This block holds the free end of a 20 x 5 ball screw and carries the end stops for its nut. Each machine has two such drives, so 40 a year; one travels with a hanging slide, where mass counts.

Datum: the screw's axis, 45 mm above a flat mounting face in a channel 104.15 mm wide. The face has two 9 mm holes, 35 mm either side of the axis. A cover leaves 77 mm above the face.

The screw's end carries a 6002 bearing, 32 x 9 mm, held on its journal. The 600 mm screw grows about 0.2 mm as it warms. Toward the nut the block must hold an M6 buffer 42 mm to one side at axis height, an M6 hard stop 17 mm above that, and an M12 x 1 switch 42 mm to the other side. In a runaway the hard stop takes 8,100 N.

The bearing must guide the screw but let it grow. The bore is therefore 32.02 mm and runs straight through the 20 mm block, with no shoulder and a lead-in at one mouth. The block slides over the bearing from the screw's free end, so the bearing enters at the mouth toward the nut. With 0.02 mm of play a sharp edge there would catch on its outer ring, so that mouth has the lead-in, 0.5 mm deep. The 9 mm bearing has room to slide either way.

I mill it from 6061, 104 mm wide and 75 high. The width fits the channel with 0.15 mm of play, so the channel sets the block square and the screws only clamp. Buffer, hard stop and switch screw into through threads beside the bore.

The hard stop sizes the foot. It pushes 62 mm above the mounting face: 8,100 x 62 = 502 N m. The foot's edge is 10 mm from the screws, so each sees 25 kN. An M8 of class 10.9 has a proof load of about 30 kN. That is close, and the stop's place 42 mm to one side adds shear, so the drive's torque must be limited. The limit must be fixed in the drive and hold over the whole travel, because a runaway may have lost its position. At 5,400 N, two thirds of the peak, each screw sees 17 kN. The two foot threads are 25 mm deep, because aluminium needs the length.

CAD program (CadQuery, mm):

```python
"""Floating block.

The origin lies on the screw's axis, in the face toward the nut; z runs along the screw, away from the nut.
Height above the mounting face runs along y, and that face lies at y = -45.
"""

import cadquery as cq

PITCH = {3: 0.5, 4: 0.7, 5: 0.8, 6: 1, 8: 1.25, 10: 1.5, 12: 1.75, 16: 2, 20: 2.5, 24: 3}
TIGHT = 0.02  # added to the bore: the bearing's play in it

HARD_STOP_OFF = 17
BLOCK_HALF, SCREW_HIGH, BLOCK_TOP, FOOT_XS, BUFFER_X = 52, 45, 30, (-35, 35), 42
FOOT_THREAD = 25
FLOAT_Z = (597, 617)
FLOAT_BORE = 32


def tap(body, plane, points, m, depth):
    """Blind tapped holes, drilled three pitches deeper than their thread."""
    return (
        body.copyWorkplane(plane)
        .pushPoints(points)
        .hole(m, depth)
        .pushPoints(points)
        .hole(round(m - PITCH[m], 1), depth + 3 * PITCH[m])
    )


thick = FLOAT_Z[1] - FLOAT_Z[0]

# A block that stands on the screw's mounting face, with two tapped holes in its foot.
floating = cq.Workplane("XY", origin=(0, -SCREW_HIGH, 0)).box(
    2 * BLOCK_HALF, SCREW_HIGH + BLOCK_TOP, thick, centered=(True, False, False)
)
foot = cq.Workplane("XZ", origin=(0, -SCREW_HIGH, thick / 2))
floating = tap(floating, foot, [(x, 0) for x in FOOT_XS], 8, FOOT_THREAD)

# A seat with a lead-in at its lower mouth, where the bearing enters.
floating = (
    floating.copyWorkplane(cq.Workplane("XY", origin=(0, 0, thick)))
    .pushPoints([(0, 0)])
    .hole(FLOAT_BORE + TIGHT)
    .faces("<Z")
    .edges("%CIRCLE")
    .chamfer(0.5)
)

floating = (
    floating.copyWorkplane(cq.Workplane("XY", origin=(0, 0, thick)))
    .pushPoints([(-BUFFER_X, 0)])
    .hole(12)  # M12 x 1
    .pushPoints([(BUFFER_X, 0), (BUFFER_X, HARD_STOP_OFF)])
    .hole(6)  # the second is M6, for the hard stop
)

result = floating
```
